The chest of a toy robot is the front half of a shell that traps the neck and both arms; 100,000 a year. In mm from the floor under the neck (x forward), it meets the back half at x 0 with screws at y ±28, z 168.5 and y ±19, z 104; the back half's screw tubes reach in past the split and meet this half's posts at x 11.5 (upper) and 10.5 (lower). Between them the halves hold 14 mm journals with 20 mm flanges: the shoulders' on a line at z 156.5 with outer faces at y ±47, the neck's upright with its face at z 177.8; each carries a 14 × 2 rubber ring that must be squeezed by a fifth. A child may push 50 N on a fist 87 from the shoulder. The shell stands on a deck, which lies at z 90 under the neck and rises by 0.6 in 50 to front and back, and is drawn down by a loose plate inside with four screws at 11 × 22 pitch. It shows a 26 mm lit lens at z 137, whose lamp board is screwed to a front trim's posts at y ±10, z 154, and two silver panels. The trim also has two 2 mm pegs, at y ±11.1, z 121.8.

The split runs through the axes of neck and shoulders, so every bearing is a half-round and the joints are simply laid in. I mould the half in ABS, drawn forward.

General walls are 1.5, but the bearing faces are 3.2 thick: a 1.1 land carries the journal, and behind it a 17.2 seat leaves the 2 mm ring a gap of 1.6, which is the squeeze asked for. The shoulder bosses have 2.4 walls, since a push on a fist ends there.

At the waist the floor is 2.8 thick. The loose plate slides in over it and under two ledges, which back it up while its screws are driven. Lens and panels get open windows, where the mould's halves meet. Two sockets behind the chest take the posts of the centre trim, which clamp lens and lamp board. Inside corners are rounded by 0.75, rib roots by 0.5.

CAD program (CadQuery, mm):

```python
"""Torso front."""

import math
import cadquery as cq

SHOULDER_Z = 156.5
WALL = 1.5
THIN = 1.4  # the lens's tab, the sockets' floors and the waist's ledges
DRAFT = 1
PIN_DRAFT = 0.6
SHUT_DRAFT = 3  # of the waist's notch, beside which the mould's halves shut on each other; the windows are cut straight
SEAM = 0.05  # each half stands back so far at its rim, so that the bosses meet first
PLAY = 0.15
RELIEF = 0.6  # panel steps
LEAD_IN = 0.3
COVE, RIB_COVE = WALL / 2, 0.5  # inside corners of the shells, and the roots of ribs and bosses
FAR = 150
PILOT_D, CLEAR_D, POST_D, WELL_D, TUBE_D = 1.9, 2.5, 4.8, 5, 7.6
PLAN, FRONT, SIDE = cq.Plane.named("XY"), cq.Plane.named("YZ"), cq.Plane.named("XZ")
FORWARD = (1, 0, 0)
BACK = (-1, 0, 0)
LEFT = (0, 1, 0)
UP = (0, 0, 1)
BOTH = (1, -1)


def slope(degrees):
    return math.tan(math.radians(degrees))


def flipped(outline, axis=0):
    """The outline with its first (0) or second (1) coordinate turned round."""
    return [(*((-u, v) if axis == 0 else (u, -v)), *crown) for u, v, *crown in outline]


def mirrored(half, crowns=(), axis=0):
    """A whole outline from one half. crowns: of the side that first crosses the middle, of each side between, and of the last crossing."""
    crowns = crowns or [0] * (len(half) + 1)
    near = [(*corner, crown) for corner, crown in zip(half, crowns[1:])]
    far = flipped([(*corner, crown) for corner, crown in zip(half, crowns)], axis)[::-1]
    return (near if half[-1][axis] else near[:-1]) + (far if half[0][axis] else far[:-1])


def mirrored_rows(rows, crowns=(), axis=1):
    return [(height, mirrored(half, crowns, axis)) for height, half in rows]


def oblong(u0, u1, v0, v1):
    return [(u0, v0), (u1, v0), (u1, v1), (u0, v1)]


def sides(outline):
    """Start, end, crown and outward normal of each side."""
    points = [cq.Vector(*corner[:2]) for corner in outline]
    pairs = list(zip(points, points[1:] + points[:1]))
    out = cq.Vector(0, 0, math.copysign(1, sum(a.cross(b).z for a, b in pairs)))
    return [(a, b, corner[2] if len(corner) > 2 else 0, (b - a).cross(out).normalized()) for (a, b), corner in zip(pairs, outline)]


def shrunk(outline, steps):
    """The outline with its sides moved inward, all by one step or each by its own."""
    rim = sides(outline)
    steps = steps if isinstance(steps, list) else [steps] * len(rim)
    lean = lambda a, b, crown, normal, end: (normal + (b - a).normalized() * (end * math.tan(2 * math.atan(2 * crown / (b - a).Length)))).normalized()
    points = []
    for k, side in enumerate(rim):
        m, n = lean(*rim[k - 1], 1), lean(*side, -1)
        sine = m.cross(n).z
        if abs(sine) < 0.3:
            points.append(side[0] - (m + n) * ((steps[k - 1] + steps[k]) / 2 / (1 + m.dot(n))))
        else:
            points.append(side[0] - cq.Vector(steps[k - 1] * n.y - steps[k] * m.y, steps[k] * m.x - steps[k - 1] * n.x) * (1 / sine))
    return [(p.x, p.y, crown * (q - p).Length / (b - a).Length) for p, q, (a, b, crown, _) in zip(points, points[1:] + points[:1], rim)]


def section(plane, outline, height=0):
    """The outline drawn at that height over the plane."""
    sketch = cq.Workplane(plane).workplane(offset=height).moveTo(*outline[0][:2])
    for a, b, crown, normal in sides(outline):
        if crown:
            top = (a + b) * 0.5 + normal * crown
            sketch = sketch.threePointArc((top.x, top.y), (b.x, b.y))
        else:
            sketch = sketch.lineTo(b.x, b.y)
    return sketch.close()


def lofted(plane, rows, inset=0):
    """A body through rows, with a crease at each row."""
    sections = []
    for k, (height, outline) in enumerate(rows):
        (low, below), (high, above) = rows[max(k - 1, 0)], rows[min(k + 1, len(rows) - 1)]
        leans = [(q[0] + q[1] - p[0] - p[1]).dot(own[3]) / 2 / (high - low) for own, p, q in zip(sides(outline), sides(below), sides(above))]
        sections.append(section(plane, shrunk(outline, [inset * math.hypot(1, lean) for lean in leans]), height).val())
    return cq.Workplane(obj=cq.Solid.makeLoft(sections, True).clean())


def prism(plane, outline, start=-FAR, end=FAR, inset=0, draft=0):
    """The outline drawn from start to end, narrowing by the draft; it has its own size at start."""
    if not draft:
        return section(plane, shrunk(outline, inset), start).extrude(end - start)
    return lofted(plane, [(start, shrunk(outline, inset)), (end, shrunk(outline, inset + abs(end - start) * slope(draft)))])


def keeled(plane, outline, reach, inset=0, draft=DRAFT):
    """The outline drawn both ways from a parting plane, where it is widest."""
    far = shrunk(outline, inset + reach * slope(draft))
    return lofted(plane, [(-reach, far), (0, shrunk(outline, inset)), (reach, far)])


def turned(plane, outline):
    """The outline (radius, height) revolved about the plane's normal."""
    upright = cq.Plane(plane.origin, plane.xDir, plane.yDir * -1)
    return section(upright, outline).revolve(360, (0, 0, 0), (0, 1, 0))


def rod(plane, d, start, end, draft=0):
    """A round bar along the plane's normal that narrows from start to end by the draft."""
    return turned(plane, [(0, start), (d / 2, start), (d / 2 - abs(end - start) * slope(draft), end), (0, end)])


def beyond(plane, height=0):
    """All that lies behind the plane, up to that height."""
    return prism(plane, oblong(-2 * FAR, 2 * FAR, -2 * FAR, 2 * FAR), -FAR, height)


def facing(point, way):
    return cq.Plane(point, normal=way)


def together(parts):
    """The parts on one stack, to be joined or cut in one go."""
    return cq.Workplane().newObject([part.val() for part in parts])


def corners(solid):
    """The inside corners: edges in which two faces meet sharply around a hollow."""
    found = []
    for edge in solid.Edges():
        faces = edge.ancestors(solid, "Face").Faces()
        if len(faces) != 2 or edge.Length() <= 0.2:
            continue
        middle = edge.positionAt(0.5)
        m, n = [face.normalAt(middle).normalized() for face in faces]
        # a small step out of one face and into the other ends in material only at an inside corner
        if math.degrees(m.getAngle(n)) > 50 and solid.isInside(middle + (m - n) * 0.01):
            found.append(edge)
    return found


def runs_on(edge, other):
    """Whether the two edges meet end to end without a sharp turn."""
    return any(
        (edge.positionAt(s) - other.positionAt(t)).Length < 0.01
        and math.degrees(edge.tangentAt(s).getAngle(other.tangentAt(t) * (1 if s != t else -1))) < 42
        for s in (0, 1) for t in (0, 1))


def coved(body, places, radius=COVE):
    """Rounds the inside corner that passes nearest to each place, as far as it runs."""
    sharp = corners(body.solids().val())
    chosen = []
    for place in places:
        point = cq.Vertex.makeVertex(*place)
        nearest = min(sharp, key=lambda edge: edge.distance(point))
        if nearest not in chosen:
            chosen.append(nearest)
    for edge in chosen:
        chosen += [other for other in sharp if other not in chosen and runs_on(edge, other)]
    return body.newObject(chosen).fillet(radius)


def both_sides(places):
    return [(x, way * y, z) for x, y, z in places for way in BOTH]


def post(seat, grip=WALL, length=45):
    tip = POST_D / 2
    return turned(seat, [(0, -grip), (tip - LEAD_IN, -grip), (tip, -grip - LEAD_IN), (tip + length * slope(PIN_DRAFT), -grip - length), (0, -grip - length)])


def pilot(seat, depth, grip=WALL):
    return turned(seat, [(0, -grip), (PILOT_D / 2 + LEAD_IN, -grip), (PILOT_D / 2, -grip - LEAD_IN), (PILOT_D / 2 - depth * slope(PIN_DRAFT), -grip - depth), (0, -grip - depth)])


def cored_pilot(seat, room, grip=WALL):
    """A pilot hole cored down to the level of the wall."""
    axis = cq.Edge.makeLine(seat.origin, seat.origin - seat.zDir * FAR)
    inside = axis.intersect(room.val())
    reach = max((cq.Vector(*point.toTuple()) - seat.origin).dot(seat.zDir * -1) for point in inside.Vertices())
    return pilot(seat, reach - grip - 0.4, grip)


def well_bore(seat, length=50):
    return turned(seat, [(0, -WALL - 0.5), (CLEAR_D / 2, -WALL - 0.5), (CLEAR_D / 2, 0), (WELL_D / 2, 0), (WELL_D / 2 + length * slope(PIN_DRAFT), length), (0, length)])


def behind(seat, depth):
    """The plane so far under a seat, facing the other way: a well on it takes a trim piece's post from outside."""
    return facing(seat.origin - seat.zDir * depth, seat.zDir * -1)


def post_socket(seat, length):
    """The tube in which a trim piece's post stands; its floor lies under the seat."""
    return rod(seat, TUBE_D, 0, -length, -PIN_DRAFT)


JOURNAL_D = 14
RING_SEAT_D = 17.2
RING_LAND = 1.1
BEARING_WALL = 3.2


def journal_bore(mouth):
    """The bore behind a joint's outer face, with the seat of its friction ring."""
    bore = JOURNAL_D / 2 + PLAY
    return turned(mouth, [(0, 1), (bore, 1), (bore, 0.15 - RING_LAND), (RING_SEAT_D / 2, -RING_LAND), (RING_SEAT_D / 2, -BEARING_WALL - 1), (0, -BEARING_WALL - 1)])


LAMP_PITCH = 20
BOARD_T = 1.6
PLINTH_Z = 177.8
WAIST_Z, WAIST_FLOOR = 90, 2.8
CHEST = mirrored_rows([
    (114, [(27.5, 17.5), (23.5, 36), (16, 39), (0, 42.5), (-18, 39.5), (-26, 24)]),
    (182, [(36, 17.5), (32, 36), (24.5, 39), (0, 42.5), (-20, 39.5), (-27, 24)])], (0, 0, 0.3, -0.4, 0, 1.5, 0))
CHEST_SIDE = [(0, 177.5), (8, 177), (31, 166.5), (40, 154), (40, 100), (-40, 100), (-40, 174), (-12, 177)]
CHEST_FRONT = mirrored([(14, 118), (21, 129.5), (35, 133.5), (48, 141), (48, 170), (30, 186)])
CHEST_RAKE = 5
BELLY = mirrored_rows([
    (86, [(30.5, 9), (24, 15), (16, 19), (0, 21), (-14, 19), (-20, 12)]),
    (100, [(30.5, 10), (25, 18), (17, 24), (0, 27), (-15, 24), (-21, 14)]),
    (120, [(30, 15), (26, 27), (18, 32), (0, 34.5), (-17, 31), (-23, 18)]),
    (142, [(28, 17), (23, 31), (16, 35), (0, 38), (-17, 34), (-24, 20)])], (0, 0, 0, 0.3, 0, 1, 0))
WAIST_LINE = [(0, WAIST_Z), (50, WAIST_Z + 0.6), (50, 150), (-50, 150), (-50, WAIST_Z + 0.6)]
RIDGE = mirrored_rows([(110, [(32.5, 10.5), (20, 13)]), (128, [(33.8, 16), (20, 19)]), (168, [(34.3, 16.5), (20, 19.5)])])
BUCKLER = mirrored_rows([(92, [(41.3, 7), (37.5, 11), (15, 18)]), (111, [(40, 8), (33, 23.5), (15, 29)]), (123, [(39.5, 8.5), (33, 24), (15, 30)])])
BUCKLER_SIDE = [(16, 95), (48, 99), (48, 102.5), (28, 124), (16, 124)]
THROAT = mirrored_rows([(165.3, [(45, 13), (22.5, 12.5)]), (182, [(45, 21), (6, 18)])])
PLINTH = mirrored([(19.5, 8), (8, 16), (0, 16.5), (-8, 16), (-16, 8)], axis=1)
BOSS_ROOT, BOSS_TOP, BOSS_FACE, BOSS_WALL = (16.5, 39), (14.5, 47), 47, 2.4
RIB_PLATES = [[(34.5, 133), (23, 131.5), (31.5, 124.5)], [(22, 130.5), (19, 125), (25, 121), (30.5, 123.5)]]
TONGUE = mirrored([(10, 130), (10, 127.5), (8, 118), (9.5, 114)])
BUCKLER_SEAM = mirrored([(0, 110.5), (5, 111), (12.5, 114.5), (12.5, 113.5), (5, 110), (0, 109.5)])
STRIP_T = 1.2
STRIP_PEG_D, STRIP_PEG_L = 2, 3
STRIP_PEGS = [facing((33.8, way * 11.1, 121.8), BACK) for way in BOTH]  # pegs on the back of the centre trim
MESH = [(20.5, 160), (31.5, 165), (33.5, 164), (33, 139.5), (24, 137), (21, 143.5)]
LENS_Z = 137
LENS_D = 26
LENS_SEAT_X, LENS_SCREW_Z = 23.5, 154
LENS_SEATS = [facing((LENS_SEAT_X, way * LAMP_PITCH / 2, LENS_SCREW_Z), BACK) for way in BOTH]
TORSO_SEATS = [cq.Plane((x, way * y, z), xDir=UP, normal=BACK) for x, y, z in ((10, 28, 168.5), (9, 19, 104)) for way in BOTH]
WAIST_SCREWS = (11, 22)
WAIST_NOTCH = [(pitch + POST_D + 0.6) / 2 for pitch in WAIST_SCREWS]
CLAMP_TOP = WAIST_Z + WAIST_FLOOR + WALL + 0.2
SHOULDERS = [facing((0, way * BOSS_FACE, SHOULDER_Z), (0, way, 0)) for way in BOTH]
NECK = facing((0, 0, PLINTH_Z), UP)
CHEST_COVES = [(29, 0, 93), (39, 0, 99.5), (31, 0, 163.5), (18, 0, 174.5), *both_sides([(32.5, 15, 145), (13, 43.5, 156.5), (16.5, 39.5, 156.5), (16, 38, 171.5), (21.5, 15.5, 169),
               (26.5, 26, 135), (18.5, 14, 169.5), (28, 15.5, 98), (29.5, 23.5, 120)])]
CHEST_ROOTS = both_sides([(8, 22.5, 96), (8, 22, 94.5), (32.5, 10, 158), (9.5, 38.8, 138.4)])


def belly(inset):
    return lofted(PLAN, BELLY, inset)


def breastplate(inset):
    """Chest and centre ridge under the sloping shoulders, with the throat cut in."""
    hinge = THROAT[0][0]
    throat = lofted(PLAN, [(height - inset, outline) for height, outline in THROAT], -inset / 2).rotate((22.5, 0, hinge), (22.5, 1, hinge), 2)
    return (
        lofted(PLAN, CHEST, inset)
        .intersect(keeled(FRONT, CHEST_FRONT, 38, inset, CHEST_RAKE))
        .union(lofted(PLAN, RIDGE, inset))
        .intersect(prism(SIDE, CHEST_SIDE, inset=inset))
        .cut(throat)
    )


def buckler(inset):
    return lofted(PLAN, BUCKLER, inset).intersect(prism(SIDE, BUCKLER_SIDE, inset=inset))


def plinth(inset, top):
    return prism(PLAN, PLINTH, 163, 182, inset).intersect(keeled(FRONT, oblong(-30, 30, 150, top), 25, draft=PIN_DRAFT))


def torso_body(inset):
    depth, wall = inset * BEARING_WALL / WALL, inset * BOSS_WALL / WALL
    boss = turned(facing((0, 0, SHOULDER_Z), LEFT), [(0, 36), (BOSS_ROOT[0] - wall, 36), (BOSS_ROOT[0] - wall, BOSS_ROOT[1]), (BOSS_TOP[0] - wall - 0.4, BOSS_TOP[1] + 1), (0, BOSS_TOP[1] + 1)])
    boss = boss.intersect(keeled(FRONT, oblong(0, BOSS_FACE - depth, 130, 180), 20, draft=PIN_DRAFT))
    return (
        breastplate(inset)
        .union(belly(inset).intersect(prism(SIDE, WAIST_LINE, inset=inset * WAIST_FLOOR / WALL)))
        .union(buckler(inset))
        .union(together([plinth(inset, PLINTH_Z - depth), boss, boss.mirror("XZ")]))
    )


def torso_notches():
    x, y = WAIST_NOTCH
    return [*map(journal_bore, (*SHOULDERS, NECK)), keeled(FRONT, oblong(-y, y, WAIST_Z - 1, WAIST_Z + 4), x, -0.2, SHUT_DRAFT)]


def waist_ledges():
    """The waist clamp slides in under them, and they back it up against its screws"""
    edge = WAIST_NOTCH[1] + 1
    return [prism(FRONT, oblong(way * edge, way * 30, CLAMP_TOP + 0.25, CLAMP_TOP + 0.25 + THIN), SEAM, 30, draft=-PIN_DRAFT) for way in BOTH]


def torso_half(core, plates, bosses, holes):
    neck_pad = keeled(FRONT, oblong(-14, 14, PLINTH_Z - BEARING_WALL, 180), 28, draft=-PIN_DRAFT)
    room = core.cut(neck_pad).union(beyond(FRONT, SEAM)).cut(together([*bosses, *waist_ledges()]))
    return torso_body(0).union(together(plates)).cut(room).cut(together([*holes, *torso_notches()]))


def lens_hole():
    return rod(facing((0, 0, LENS_Z), FORWARD), LENS_D + 2 * PLAY + 0.2, 26, 40)


def make_torso_front():
    core = torso_body(WALL)
    skin = belly(-RELIEF).cut(belly(1))
    ribs = [prism(FRONT, outline, 10, 35, draft=DRAFT).intersect(skin) for plate in RIB_PLATES for outline in (plate, flipped(plate))]
    tongue = prism(FRONT, TONGUE, 32, 40, PLAY).intersect(lofted(PLAN, RIDGE, -STRIP_T))
    seam = prism(FRONT, BUCKLER_SEAM, 30, 45).cut(buckler(0.5))
    floors = [facing(seat.origin - seat.zDir * (BOARD_T + THIN), seat.zDir) for seat in LENS_SEATS]
    bosses = [*map(post, TORSO_SEATS), *(post_socket(floor, 12) for floor in floors)]
    holes = [cored_pilot(seat, core) for seat in TORSO_SEATS] + [well_bore(behind(floor, THIN), 12) for floor in floors]
    holes += [rod(peg, STRIP_PEG_D + 0.1, -1, STRIP_PEG_L) for peg in STRIP_PEGS]
    windows = [prism(FRONT, outline, 22, 40) for outline in (MESH, flipped(MESH))]
    half = torso_half(core, [*ribs, tongue], bosses, [*holes, *windows, lens_hole(), seam])
    return coved(coved(half, CHEST_COVES), CHEST_ROOTS, RIB_COVE)


result = make_torso_front()
```
